In a padlockable switch handle, this piece is pressed in by thumb to lock; 20,000 a year. Datum: the legend plate's face (z outward) and the shaft axis; the lever points to +x.

- Handle: front face at z = 54. A channel 7.5 mm wide runs to x = 24.2, and a pocket 13.2 mm wide surrounds the pin, with a key 2.6 mm wide on its wall farthest from the shaft. Beyond x = -9 the handle is cut down to z = 38, a notch in which the head travels and ends its stroke. The notch runs on under the front to x = -5.5, from z = 38.15 to 50.5, and is open on both sides. The padlock slot crosses from x = -4 to 25, z = 42.15 to 50.65. The channel's floor, z = 25.5 to 28.5, has an opening 5.6 mm wide from x = 13.1 to 15.75.
- Lock pin, at x = -13.3: steel, 5 mm thick from z = 6 to 34, then a knurled 4 mm tail to z = 51. It must move 12 mm inward with this piece.
- A spring pushes it back out with up to 12 N.

Shackles are 4 to 8 mm. None may enter unless the pin is home, and the pin must stay home while one is in. The piece must not fall out.

The piece is PA6-GF30, moulded round the pin's knurled tail, so pin and slider cannot separate.

A web under the front strip guards the slot. At rest it reaches down to z = 45 and leaves 2.85 mm, too little for a 4 mm shackle. Its end in the head's notch reaches down to z = 41 and leaves 3 mm at most. Pressed in by 12 mm, the strip's front lies at z = 42, just below the slot, and the shackles pass. A single 4 mm shackle then lets the piece come back by at most 4.65 mm, so the pin keeps over 7 mm of its stroke.

The stem round the pin is 13 mm wide and 16 mm long, to guide the stroke without tilting. Small cores beside the pin thin it. A leg with a 1.1 mm barb snaps through the opening in the channel's floor and stops the piece flush with the handle. An arrow sunk in the head shows where to press.

The part in FreeCAD (millimetres):

```python
"""Slider. Pressed in at its arrow, it drives the lock pin home and clears the padlock slot."""

import math

import FreeCAD as App
import Part
from FreeCAD import Vector

DRAFT = 0.6
WALL = 2.5
HUB_R = 22.3
HANDLE_H = 54
GRIP_W = 18.2
HEAD_X, HEAD_T, NOTCH_X, PUSH = -9, 4, -5.5, 12
NOTCH_Z = HANDLE_H - HEAD_T - PUSH
STRIP_W, STRIP_T, STRIP_END, STEM_R, STEM_W = 7.4, 2.5, 24, 17.2, 13
STEM_Z, WEB_Z, WEB_END, LEG_X, LEG_T, LEG_W, BARB = 34, 45, 21.7, 14, 1.6, 5, 0.9
SOCKET_END = 25.5
PIN_X = -13.3
PIN_L = 45
PIN_Z = 6
KNURL_D = 4


def inset(height, draft=DRAFT):
    """How far a drafted wall leans in over a height."""
    return abs(height) * math.tan(math.radians(draft))


def along_x(x0, x1, width, z, amount, draft=DRAFT):
    """A drafted block from level z, up or down by amount."""
    d = inset(amount, draft)
    y = width / 2
    block = Part.makeWedge(x0, 0, -y, -y + d, x0 + d, x1, abs(amount), y, y - d, x1 - d)
    block.rotate(Vector(0, 0, 0), Vector(1, 0, 0), 90 if amount > 0 else -90)
    block.translate(Vector(0, 0, z))
    return block


def rounded(x0, x1, width, radius, z):
    """Outline of a rectangle with rounded corners."""
    y, r = width / 2, radius
    c = r * (1 - math.sqrt(0.5))
    return Part.Wire([
        Part.LineSegment(Vector(x0 + r, -y, z), Vector(x1 - r, -y, z)).toShape(),
        Part.Arc(Vector(x1 - r, -y, z), Vector(x1 - c, c - y, z), Vector(x1, r - y, z)).toShape(),
        Part.LineSegment(Vector(x1, r - y, z), Vector(x1, y - r, z)).toShape(),
        Part.Arc(Vector(x1, y - r, z), Vector(x1 - c, y - c, z), Vector(x1 - r, y, z)).toShape(),
        Part.LineSegment(Vector(x1 - r, y, z), Vector(x0 + r, y, z)).toShape(),
        Part.Arc(Vector(x0 + r, y, z), Vector(x0 + c, y - c, z), Vector(x0, y - r, z)).toShape(),
        Part.LineSegment(Vector(x0, y - r, z), Vector(x0, r - y, z)).toShape(),
        Part.Arc(Vector(x0, r - y, z), Vector(x0 + c, c - y, z), Vector(x0 + r, -y, z)).toShape(),
    ])


def slot(x, y, length, width, z):
    """Outline of a slot about its centre."""
    r = width / 2
    a = length / 2 - r
    return Part.Wire([
        Part.LineSegment(Vector(x - a, y - r, z), Vector(x + a, y - r, z)).toShape(),
        Part.Arc(Vector(x + a, y - r, z), Vector(x + a + r, y, z), Vector(x + a, y + r, z)).toShape(),
        Part.LineSegment(Vector(x + a, y + r, z), Vector(x - a, y + r, z)).toShape(),
        Part.Arc(Vector(x - a, y + r, z), Vector(x - a - r, y, z), Vector(x - a, y - r, z)).toShape(),
    ])


def arrow(d, z):
    """Outline of the arrow, moved in by d."""
    slope = 3.2 / 5.8
    point, base = -16 + d / math.sin(math.atan(slope)), -10.2 - d
    y = (base - point) * slope
    return Part.makePolygon([Vector(point, 0, z), Vector(base, -y, z), Vector(base, y, z), Vector(point, 0, z)])


def make_stem():
    """The slider's stem, with the keyway in its nose."""
    top = HANDLE_H - HEAD_T
    height = top - STEM_Z
    stem = Part.makeCone(STEM_R - inset(height), STEM_R, height, Vector(0, 0, STEM_Z))
    stem = stem.common(along_x(-HUB_R, HEAD_X - 0.5, STEM_W, top, -height))
    return stem.cut(along_x(-HUB_R, 0.9 - STEM_R, 2.8, top, -height, -DRAFT))


# Head
head_z = HANDLE_H - HEAD_T
head_r = STEM_R + 1.2
slider = Part.makeCone(head_r, head_r - inset(HEAD_T), HEAD_T, Vector(0, 0, head_z))
slider = slider.common(along_x(-HUB_R, HEAD_X - 0.15, GRIP_W + 0.4, head_z, HEAD_T))
corners = [e for e in slider.Edges
           if head_z + 1 < e.CenterOfMass.z < HANDLE_H - 1 and e.CenterOfMass.x < HEAD_X - 3]
slider = slider.makeFillet(2, corners)
rim = [e for e in slider.Edges
       if e.CenterOfMass.z > HANDLE_H - 0.01 and e.CenterOfMass.x < HEAD_X - 1]
slider = slider.makeFillet(1.2, rim)

# Strip
d = inset(STRIP_T)
strip = Part.makeLoft([
    rounded(HEAD_X - 3, STRIP_END, STRIP_W, 1.5, HANDLE_H - STRIP_T),
    rounded(HEAD_X - 3 + d, STRIP_END - d, STRIP_W - 2 * d, 1.5 - d, HANDLE_H),
], True, True)
slider = slider.fuse(strip).removeSplitter()

# Arrow
slider = slider.cut(Part.makeLoft([arrow(0, HANDLE_H), arrow(inset(0.4), HANDLE_H - 0.4)], True, True))

slider = slider.fuse(make_stem()).removeSplitter()

# cored beside the pin
d = inset(head_z - STEM_Z)
for y in (-4.2, 4.2):
    core = Part.makeLoft([
        slot(PIN_X, y, 4.2, 2, STEM_Z),
        slot(PIN_X, y, 4.2 - 2 * d, 2 - 2 * d, head_z),
    ], True, True)
    slider = slider.cut(core)

# The lock pin is knurled where the slider is moulded round it
slider = slider.cut(Part.makeCylinder(KNURL_D / 2, PIN_L, Vector(PIN_X, 0, PIN_Z)))

# The web keeps shackles out until the pin is engaged
strip_z = HANDLE_H - STRIP_T
slider = slider.fuse(along_x(HEAD_X - 1.2, WEB_END, 3, strip_z, WEB_Z - strip_z)).removeSplitter()
slider = slider.fuse(along_x(HEAD_X - 1.2, NOTCH_X - 1, WALL, WEB_Z, NOTCH_Z + 3 - WEB_Z)).removeSplitter()

# A barbed leg snaps through the channel's floor and stops the slider flush
back, tip = LEG_X + LEG_T, SOCKET_END - 3
leg = along_x(LEG_X + 0.3, back - 0.2, LEG_W - 0.6, tip, strip_z - tip, -DRAFT)
slider = slider.fuse(leg).removeSplitter()
y = 0.5 - LEG_W / 2
barb = Part.Face(Part.makePolygon([
    Vector(back - 0.5, y, tip + 0.1),
    Vector(back + BARB, y, SOCKET_END - 0.5),
    Vector(back + BARB, y, SOCKET_END),
    Vector(back - 0.5, y, SOCKET_END),
    Vector(back - 0.5, y, tip + 0.1),
])).extrude(Vector(0, LEG_W - 1, 0))
slider = slider.fuse(barb).removeSplitter()

result = slider
Part.show(result)
```
